- Carries one motor of a quadcopter out from the body.
- Datum: motor axis; x runs along the arm toward the body, in mm.
- Motor on top: four M3 threads in a cross, one pair 16 apart and the other 19. Its shaft end and a 6 mm clip stick out 2 below the mounting face and turn.
- Body: a plate supports the arm from x = 65.5 inward. M3 screws pass at (69.5, ±5) and (81.5, 0), with spacers clamped on top.
- A dealer must be able to draw the arm outward with the screw at x = 81.5 only slackened.
- Three 1.8 mm motor leads run along the top.
- Loads at the motor: 4.3 N up in flight, 20 N down in a bad landing, without lasting bend.
- Dry outdoor use; 8,000 a year.

The 20 N knock bends the arm hardest near the body. Routed from 3 mm 7075-T6, it widens from about 15 mm behind the motor pad to 19 mm at the plate. Five slots lighten it. Beside the innermost slot 9.7 mm of metal is left, and the stress is 20 × 62.3 / (9.7 × 3² / 6) = 86 MPa against a yield near 500 MPa.

The root is an open fork, 3.2 mm wide with chamfered lips, so the arm slides off the slackened inner screw. The two outer holes are closed and fix its direction.

The motor pad has an 8 mm hole for the turning clip; at 3 mm thick the pad also hides the shaft's end. The four mounting holes are short radial slots that span both the 16 and 19 mm pitches, so the motor fits in any quarter turn and its leads can face the body. One more 3.2 mm hole lies between the slots.

The model, in CadQuery:

```python
"""Arm."""

import cadquery as cq

ARM_T = 3
M3_CLEAR = 3.2
ARM_BOLTS = [(69.5, -5), (69.5, 5), (81.5, 0)]  # from the motor along the arm, and across it
ARM_PAD, ARM_ROOT = 13.5, 86
ARM_SLOTS = [(17.5, 6.5, 5.5), (26, 7.5, 6), (35, 7.5, 6.5), (51.5, 8, 8), (61, 7, 9)]  # place, length, width
ARM_TIE_HOLE = 43
BEARING_D = 8


def rounded(corners):
    """A polygon of (x, y, corner radius)."""
    sketch = cq.Sketch().polygon([c[:2] for c in corners + corners[:1]])
    for x, y, radius in corners:
        if radius:
            sketch = sketch.reset().vertices(cq.selectors.NearestToPointSelector((x, y, 0))).fillet(radius)
    return sketch.reset()


def both_sides(half):
    return half + [(x, -y, r) for x, y, r in reversed(half)]


edge = [(-ARM_PAD, ARM_PAD, 13), (13.5, ARM_PAD, 6), (18, 7.3, 5), (66, 9.5, 20), (ARM_ROOT, 8.5, 4)]
arm = cq.Workplane("XY").placeSketch(rounded(both_sides(edge))).extrude(ARM_T)

arm = arm.cut(cq.Workplane("XY").circle(BEARING_D / 2).extrude(ARM_T))
arm = arm.cut(  # 16 x 19 M3 motor mount
    cq.Workplane("XY").polarArray(8.75, 45, 360, 4).slot2D(1.5 + M3_CLEAR, M3_CLEAR).extrude(ARM_T)
)
for place, length, width in ARM_SLOTS:
    arm = arm.cut(
        cq.Workplane("XY", origin=(place, 0, 0)).rect(length, width).extrude(ARM_T).edges("|Z").fillet(2.2)
    )
arm = arm.cut(
    cq.Workplane("XY").pushPoints(ARM_BOLTS[:2] + [(ARM_TIE_HOLE, 0)]).circle(M3_CLEAR / 2).extrude(ARM_T)
)
arm = arm.cut(  # a fork: the inner screw is only slackened, and the arm slides out
    cq.Workplane("XY", origin=(ARM_ROOT, 0, 0))
    .slot2D(2 * (ARM_ROOT - ARM_BOLTS[2][0]) + M3_CLEAR, M3_CLEAR)
    .extrude(ARM_T)
)
arm = arm.edges(
    cq.selectors.BoxSelector((ARM_ROOT - 0.1, -M3_CLEAR, 0.1), (ARM_ROOT + 0.1, M3_CLEAR, ARM_T - 0.1))
).chamfer(0.6)

result = arm
```
